Needed: 200 hollow shafts a year, each the middle one of three concentric shafts in a robot's forearm. Positions count from the rear end.

- Around it: a tube of 20 mm bore. Inside it: a 10 mm shaft that turns at another speed.
- Pulley of 17 mm bore at the rear, with a 3 × 3 × 8 mm key centred at 10.5 and a set screw at 2.5.
- Ball bearings of 17 mm bore at 17.5 to 24.5 and at 532.5 to 544.5. A lip seal runs at 507 to 514.
- Mitre gear, shrunk on, from 544.5 to the front end at 567.5.
- A drawn-cup needle bearing, 14 mm outside and 14 mm long, sits inside at 420.5 to 434.5 and steadies the inner shaft. It goes in from the front.
- Torque 0.9 N m, speed up to 5,180 rpm.

Whirling decides here, since 0.9 N m is almost nothing for a tube. Between its bearings, 517 mm apart, a steel tube of 17 mm outside and 12 mm inside whirls at about 9,400 rpm alone. If it carried all of the inner shaft's mass as well, that would be 7,300 rpm, still above 5,180.

The 17 mm outside suits the bearings and leaves 1.5 mm to the tube around it. The 12 mm bore leaves 1 mm round the inner shaft. C45 tube is sawn to length and ground over its whole outside, so bearings, seal and gear all find a true seat. Ground C45 alone is too soft for the seal, though: it stays under 30 HRC, where a lip at up to 4.6 m/s needs about 55, and would wear a groove and leak. So the tube is induction-hardened to at least 55 HRC from 505 to 516, after boring and before grinding. Its wall is only 1.4 mm there and may harden right through: this small torque allows that, but a drill would no longer open the bore.

From the front the bore is opened to 14.2 mm, so that the needle bearing slides in freely. Its seat is reamed to 13.97 mm, as a drawn cup in a thin wall needs, and ends in a shoulder. The thinnest place is under the key, with 0.7 mm of wall, which this small torque allows.

CAD program (CadQuery, mm):

```python
"""A5 shaft, the middle one of the three. z runs toward the front, and the rear end is at z = -120.5: a position in the brief is z + 120.5."""

import cadquery as cq

LEAD_IN = 0.5
PRESS = 0.01
FLAT = 0.3
KEY, KEY_LENGTH, KEY_IN_SHAFT = 3, 8, 1.8  # DIN 6885 A
FLAT_LENGTH = 6
# Induction-hardened to at least 55 HRC under the lip seal, from z = 384.5 to 395.5, after boring and before grinding
SHAFT_D, BORE, START, END = 17, 12, -120.5, 447
FLAT_AT, KEY_AT = -118, -110
STEADY_D, STEADY_FROM, STEADY_TO, STEADY_WAY = 14, 300, 314, 14.2
STEADY_SEAT = STEADY_D - 3 * PRESS


def drilled(d, z):
    """A hole from the front end to z, with the point of the drill below it."""
    return (
        cq.Workplane("XZ")
        .polyline([(0, z - 0.3 * d), (d / 2, z), (d / 2, END), (0, END)])
        .close()
        .revolve(360, (0, 0, 0), (0, 1, 0))
    )


shaft = (
    cq.Workplane("XY", origin=(0, 0, START))
    .circle(SHAFT_D / 2)
    .extrude(END - START)
    .faces("<Z or >Z")
    .edges()
    .chamfer(LEAD_IN)
)
bore = cq.Workplane("XY", origin=(0, 0, START)).circle(BORE / 2).extrude(END - START)
flat = cq.Workplane("XY", origin=(SHAFT_D / 2 - FLAT, 0, FLAT_AT)).box(
    SHAFT_D, 2 * SHAFT_D, FLAT_LENGTH, centered=(False, True, True)
)
key_seat = (
    cq.Workplane(cq.Plane(origin=(-SHAFT_D / 2, 0, KEY_AT), xDir=(0, 0, 1), normal=(-1, 0, 0)))
    .slot2D(KEY_LENGTH, KEY)
    .extrude(-KEY_IN_SHAFT)
)

result = (
    shaft.cut(bore)
    .cut(flat)
    .cut(key_seat)
    .cut(drilled(STEADY_WAY, STEADY_TO + 2))
    .cut(drilled(STEADY_SEAT, STEADY_FROM))
)
```
